If the horizontal drive of a pick and place unit fails, two hydraulic dampers catch the arm. This piece holds them on the vertical slide.

Datum: the middle of the slide's seat, which is 22 mm tall, 236 mm long and 1 mm deep; x runs to the rear, y out from the seat, z up. The slide has M5 threads at x ±18 and ±50, and 6 mm dowels standing 8 mm proud at x ±68.

Each damper has an M20 x 1.5 thread 20 mm long, a body 60 mm long and a plunger 21 mm proud. Its axis lies at y 16.5, z −1.5. The tips must stand at x −158 and x 175. Each can push inward with 9.3 kN.

Keep clear of the moving arm at z 12, a motor at y 28.8 from x −60 to 82, and the housing's front at x −138, where only the front plunger passes out, through a slot from y 0 to 30.

150 a year, indoors.

The plungers' tips fix the bar's ends at x −137 and 154, so it is 291 mm long. I mill it from 6061 in one piece, because the thrust passes from one end to the dowels in the middle.

The ends are 25 mm square, which leaves 2.5 mm round the M20 thread. Even if that ring of 311 mm² took the whole 9.3 kN, it would see 30 MPa. Each bore is 60 mm deep, so the damper seats on its floor.

Square ends reach y 29 and would hit the motor. Between them the bar is cut back to y 24, which leaves 4.8 mm. Its top, at z 11, passes 1 mm under the arm.

A 22 mm tall foot fits the slide's seat. Two dowels take the thrust, 4.7 kN each, or about 97 MPa on 6 x 8 mm. Four M5 screws, sunk 6 mm, hold the bar against tilting.

The model, in FreeCAD:

```python
"""Stop bar. A damper in each end catches the arm; two dowels take their thrust.

The origin, x and z are the brief's, but y runs into the slide: the brief's y 16.5 is -16.5 here.
"""

import FreeCAD as App
import Part
from FreeCAD import Vector

FRONT = Vector(-1, 0, 0)
REAR = Vector(1, 0, 0)
NEAR = Vector(0, -1, 0)
FAR = Vector(0, 1, 0)


def pair(middle, half):
    return middle - half, middle + half


def grid(us, vs):
    return [(u, v) for u in us for v in vs]


def at_x(x, points):
    return [Vector(x, y, z) for y, z in points]


def at_y(y, points):
    return [Vector(x, y, z) for x, z in points]


CLEAR = {2: 2.4, 3: 3.4, 4: 4.5, 5: 5.5, 6: 6.6, 8: 9}
COUNTERBORE = {3: 6.5, 4: 8, 5: 10, 6: 11, 8: 15}
LEAD_IN = 0.4
SLIP = 0.03
Y_RANGE = (-165, 115)
Y_OVERTRAVEL = 2
ARM_X = -215
HEAD_X, END_X = 39, 730  # middles of the arm's two bolt patterns, from its front end
END_BLOCK_X = (-31, 35)
SLIDE_X = 142
SLIDE_W = 236
DAMPER_STROKE = 15
DAMPER_D, DAMPER_PITCH, DAMPER_L, DAMPER_THREAD, PLUNGER_HEAD = 20, 1.5, 60, 20, 6  # the head still stands out at the end of the stroke
BAR_H = 22
BAR_T = 24
BAR_END_W, BAR_END_L, BAR_DAMPER = 25, 68, (-16.5, -1.5)  # its square ends lie before and behind the motor
BAR_SCREWS, BAR_PINS, BAR_PIN_D, BAR_PIN_DEPTH = grid((*pair(0, 50), *pair(0, 18)), [0]), grid(pair(0, 68), [0]), 6, 8
HEAD_SIDES = (-39, 43)
BAR_X = (ARM_X + HEAD_X + HEAD_SIDES[1] + Y_RANGE[1] + Y_OVERTRAVEL + DAMPER_STROKE + PLUNGER_HEAD - SLIDE_X,
         ARM_X + END_X + END_BLOCK_X[0] + Y_RANGE[0] - Y_OVERTRAVEL - DAMPER_STROKE - PLUNGER_HEAD - SLIDE_X)


def block(xs, ys, zs):
    return Part.makeBox(xs[1] - xs[0], ys[1] - ys[0], zs[1] - zs[0], Vector(xs[0], ys[0], zs[0]))


def drilled(points, way, d, depth):
    """Holes into the face that looks the given way."""
    return [Part.makeCylinder(d / 2, depth, point, way * -1) for point in points]


def sunk(points, way, d, mouth):
    return [Part.makeCone(mouth / 2, d / 2, (mouth - d) / 2, point, way * -1) for point in points]


def pointed(points, way, d, depth):
    """Blind holes that end in the drill's point."""
    tips = [Part.makeCone(d / 2, 0, 0.3 * d, point - way * depth, way * -1) for point in points]
    return drilled(points, way, d, depth) + tips


def reamed(points, way, d, depth, blind=False):
    holes = drilled(points, way, d, depth) + sunk(points, way, d, d + 2 * LEAD_IN)
    if blind:
        holes += pointed(points, way, round(d) - 0.2, depth + 0.5)
    return holes


def counterbored(points, way, size, depth, sink):
    return drilled(points, way, CLEAR[size], depth) + drilled(points, way, COUNTERBORE[size], sink)


(near, far), heights = (pair(middle, BAR_END_W / 2) for middle in BAR_DAMPER)
bar = block(BAR_X, (near, far), heights)
bar = bar.cut(block((BAR_X[0] + BAR_END_L, BAR_X[1] - BAR_END_L), (near, -BAR_T), heights))
bar = bar.fuse(block(pair(0, SLIDE_W / 2), (-BAR_T, 0), pair(0, BAR_H / 2))).removeSplitter()

holes = counterbored(at_y(-BAR_T, BAR_SCREWS), NEAR, 5, BAR_T, 6)
holes += reamed(at_y(0, BAR_PINS), FAR, BAR_PIN_D + SLIP, BAR_PIN_DEPTH + 1, blind=True)
for x, way in zip(BAR_X, (FRONT, REAR)):
    holes += drilled(at_x(x, [BAR_DAMPER]), way, DAMPER_D, DAMPER_THREAD + 2 * DAMPER_PITCH)
    holes += pointed(at_x(x, [BAR_DAMPER]), way, DAMPER_D - DAMPER_PITCH, DAMPER_L)
for hole in holes:
    bar = bar.cut(hole)

result = bar.removeSplitter()
Part.show(result)
```
